- Retains a drive ball in the face of a rotating crank disc. Distances are from the ball's centre, along the disc's axis.
- Ball: hardened stainless, 10.92 mm, greased. It swivels continuously.
- Disc: recess 16 mm in diameter, its floor 4.5 mm behind the centre, its rim level with the centre. The floor is dished to clear the back of the ball, to a radius of 5.5 mm about the ball's centre. An M3 locking screw presses radially, 2.75 mm behind the centre.
- A 3.96 mm pin slides in the ball and leaves by the front, tilting 31.6 degrees each way.
- Load: 60 N across the axis, reversing 600 times a minute. The ball must not leave forwards.
- Room: up to 4 mm in front of the centre.
- The ball has to go in during assembly and come out for service.
- 300 a year.

The ring has to bear on a hard ball and also trap it. Phosphor bronze, turned from bar and left bare, runs well against hardened steel with grease.

The outside is 15.96 mm, an easy slide into the recess. From the centre backwards the bore is a straight 11 mm, so the ball enters from behind. Forwards it closes as a sphere. I let the ring stand 2 mm proud, where the mouth has narrowed to 10.2 mm, less than the ball. On that 2 mm band the load is about 60/(10.9 x 2) = 2.8 MPa.

A longer lip would hold more but crowd the pin. At full tilt the pin's edge reaches 3.6 mm from the axis at the mouth, against 5.1 mm available. The wall beside the straight bore is 2.5 mm, enough to take the locking screw. The front edge is rounded 0.8 mm; the rear has a 0.3 mm chamfer.

The model, in FreeCAD:

```python
"""Socket. The ball goes in from behind; the mouth is smaller than the ball."""

import FreeCAD as App
import Part
from FreeCAD import Vector

PLAY = 0.04  # running fits, off the shaft
EDGE = 0.3
BALL_D = 11
SOCKET_D, SOCKET_PROUD, SOCKET_ROUND = 16, 2, 0.8
SOCKET_DEPTH = 4.5

r = (SOCKET_D - PLAY) / 2
socket = Part.makeCylinder(r, SOCKET_PROUD + SOCKET_DEPTH, Vector(0, 0, -SOCKET_PROUD))

top = [e for e in socket.Edges if abs(e.CenterOfMass.z - SOCKET_DEPTH) < 1e-4]
socket = socket.makeChamfer(EDGE, top)

bottom = [e for e in socket.Edges if abs(e.CenterOfMass.z + SOCKET_PROUD) < 1e-4]
socket = socket.makeFillet(SOCKET_ROUND, bottom)

# half a ball, open to the back
seat = Part.makeSphere(BALL_D / 2, Vector(0, 0, 0), Vector(0, 0, 1), -90, 0, 360)
bore = Part.makeCylinder(BALL_D / 2, SOCKET_DEPTH)
socket = socket.cut(seat.fuse(bore))

result = socket
Part.show(result)
```
